Swinging half of a hand-folded drone arm's hinge; 72 a year, outdoors. Datum: x outward along the arm's axis, z up.

- Pin: 6 mm, vertical, at (0, −14), in two 8 × 6 mm bushes. Swing: 110°.
- Fixed fork: slot 22.1 mm high. Its cheeks end at x = 10.5 and stop the straight arm. For y above −6 its pocket reaches x = −44.
- Locking sleeve: its inner cone, 44 mm at x = −31 to 48 mm at x = −23, moves outward when tightened and presses towards the arm's axis.
- Outer arm tube: 36 mm bore, from x = 17, with 4 mm rivets on both flanks at x = 28 and 50.
- Friction pack on the pin, under the upper cheek: 12.5 mm across, 7.5 mm high when pressed.
- Wires: a 15.6 × 8.2 mm plug must pass, and a 13 mm bundle bends round the pin when folded.
- Load: 265 N upward, 250 mm outboard.

Thrust puts 265 × 0.25 = 66 N m on the joint, so its faces must close without play. The part is turned from 6061-T6 bar, since spigot, collar and cone share one axis, and then milled.

The tongue is 22 mm high, 0.1 mm less than the slot. Its shoulder at x = 10.5 meets the cheeks. A tail reaches x = −37 and carries the matching cone. The sleeve presses it towards the axis, which turns the part about its pin and closes the shoulder tight.

An 18 mm bore passes the plug, whose diagonal is 17.6 mm. It is set 4 mm away from the pin, which leaves 5 mm of metal beside the bushes' bore. Above and below it only 2 mm remain, so this section needs a load test. A round groove about the pin guides the folded wires.

A 12.7 mm pocket, 7.4 mm deep, holds the friction pack. The 35.5 mm spigot leaves 0.25 mm all round for epoxy, and is drilled for the rivets.

The model, in FreeCAD:

```python
"""Hinge tongue. The swinging half of the hinge: a flat tongue, round about the pin, with a tail on which the sleeve's cone draws the shoulder against the fork."""

import math

import FreeCAD as App
import Part
from FreeCAD import Vector

RIVET_HOLE = 4.1
LEAD_IN = 0.5
TUBE_D = 40
TUBE_WALL = 2
PIN_OFFSET = 14
BUSH_D = 8
DISC_T = 0.7
DISC_CONE = 0.3
DISCS_NESTED = 3
DISC_SQUEEZE = 0.2
BRAKE_BORE, SEAT_T, FRICTION_T = 12.7, 1.6, 1.5  # the discs' pocket in the tongue, and the washers under and over them
KNUCKLE_D, WIRE_BORE, WIRE_OFFSET, SPIGOT_BORE = 48, 18, 4, 31  # an XT60 plug passes; in the tongue the way runs out on the round knuckle
SPIGOT_D = TUBE_D - 2 * TUBE_WALL - 0.5  # room for epoxy in the raw bore
LOCK_D = 44
CONE_START = -31
CONE_END = -23
TONGUE_H = 22
TONGUE_PLAY = 0.1
KNUCKLE_R = 10
TAIL_CORNER = 6.5
FAIRLEAD_W, FAIRLEAD_R = 16, 9.5  # a round groove about the pin, in which the folded wires lie: its width, and the radius of its floor
TAIL_END = -37
TONGUE_SHOULDER, COLLAR_END, TONGUE_BORE_START, TONGUE_END = 10.5, 17, 21, 60
TONGUE_RIVETS = (28, 50)
BOTH = (-1, 1)


def axial_section(points):
    """The half section (x, diameter) of a piece that is round about x."""
    corners = [Vector(x, d / 2, 0) for x, d in points]
    return Part.Face(Part.makePolygon(corners + corners[:1]))


SLOT_Z = -TONGUE_H / 2, TONGUE_H / 2 + TONGUE_PLAY  # the disc springs hold the tongue on the lower cheek
DISC_PACK = DISCS_NESTED * DISC_T + DISC_CONE
BRAKE_FLOOR = SLOT_Z[1] - FRICTION_T - 2 * (DISC_PACK - DISC_SQUEEZE) - SEAT_T
TONGUE_OUTSIDE = [(TONGUE_END, SPIGOT_D - 2), (TONGUE_END - 1, SPIGOT_D), (COLLAR_END, SPIGOT_D), (COLLAR_END, KNUCKLE_D - 2), (COLLAR_END - 1, KNUCKLE_D),
                  (CONE_END, KNUCKLE_D), (CONE_START, LOCK_D), (TAIL_END + 1, LOCK_D), (TAIL_END, LOCK_D - 2)]

reach = KNUCKLE_D
section = axial_section(TONGUE_OUTSIDE + [(TAIL_END, 0), (TONGUE_BORE_START, 0), (TONGUE_BORE_START, SPIGOT_BORE), (TONGUE_END, SPIGOT_BORE)])
tongue = section.revolve(Vector(0, 0, 0), Vector(1, 0, 0), 360)
tongue = tongue.cut(Part.makeCylinder(WIRE_BORE / 2, 2 * reach, Vector(-reach, WIRE_OFFSET, 0), Vector(1, 0, 0)))

# the flats of the tongue
for side in BOTH:
    corner = Vector(TONGUE_SHOULDER - 2 * reach, -reach, side * (TONGUE_H + reach) / 2 - reach / 2)
    tongue = tongue.cut(Part.makeBox(2 * reach, 2 * reach, reach, corner))

# the room beside the tail and round the knuckle
z = -reach
diagonal = math.sqrt(0.5)
knuckle_end = -PIN_OFFSET - math.sqrt(KNUCKLE_R**2 - 1)
tail_start = Vector(-KNUCKLE_R - TAIL_CORNER, 0, z)
tail_mid = Vector(-KNUCKLE_R - TAIL_CORNER * (1 - diagonal), -TAIL_CORNER * (1 - diagonal), z)
tail_end = Vector(-KNUCKLE_R, -TAIL_CORNER, z)
round_start = Vector(-KNUCKLE_R, -PIN_OFFSET, z)
round_mid = Vector(-KNUCKLE_R * diagonal, -PIN_OFFSET - KNUCKLE_R * diagonal, z)
round_end = Vector(-1, knuckle_end, z)
low_right = Vector(-1, -reach, z)
low_left = Vector(-reach, -reach, z)
high_left = Vector(-reach, 0, z)
room = Part.Wire([
    Part.LineSegment(high_left, tail_start).toShape(),
    Part.Arc(tail_start, tail_mid, tail_end).toShape(),
    Part.LineSegment(tail_end, round_start).toShape(),
    Part.Arc(round_start, round_mid, round_end).toShape(),
    Part.LineSegment(round_end, low_right).toShape(),
    Part.LineSegment(low_right, low_left).toShape(),
    Part.LineSegment(low_left, high_left).toShape(),
])
tongue = tongue.cut(Part.Face(room).extrude(Vector(0, 0, 2 * reach)))

# the groove bends a quarter turn about the pin, then runs straight out
fairlead_circle = Part.Circle(Vector(-FAIRLEAD_R - FAIRLEAD_W / 2, -PIN_OFFSET, 0), Vector(0, -1, 0), FAIRLEAD_W / 2)
fairlead = Part.Face(Part.Wire(fairlead_circle.toShape()))
tongue = tongue.cut(fairlead.revolve(Vector(0, -PIN_OFFSET, 0), Vector(0, 0, -1), 90))
tongue = tongue.cut(fairlead.extrude(Vector(0, -reach, 0)))

# the pin's bush and the brake's pocket
tongue = tongue.cut(Part.makeCylinder(BUSH_D / 2, reach, Vector(0, -PIN_OFFSET, -reach / 2)))
tongue = tongue.cut(Part.makeCylinder(BRAKE_BORE / 2, reach, Vector(0, -PIN_OFFSET, BRAKE_FLOOR)))
tongue = tongue.removeSplitter()
bush_edges = [e for e in tongue.Edges
              if isinstance(e.Curve, Part.Circle) and abs(e.Curve.Radius - BUSH_D / 2) < 0.01
              and abs(e.CenterOfMass.z - BRAKE_FLOOR) < 0.01]
tongue = tongue.makeChamfer(LEAD_IN, bush_edges)

for x in TONGUE_RIVETS:
    tongue = tongue.cut(Part.makeCylinder(RIVET_HOLE / 2, reach, Vector(x, -reach / 2, 0), Vector(0, 1, 0)))

result = tongue.removeSplitter()
Part.show(result)
```
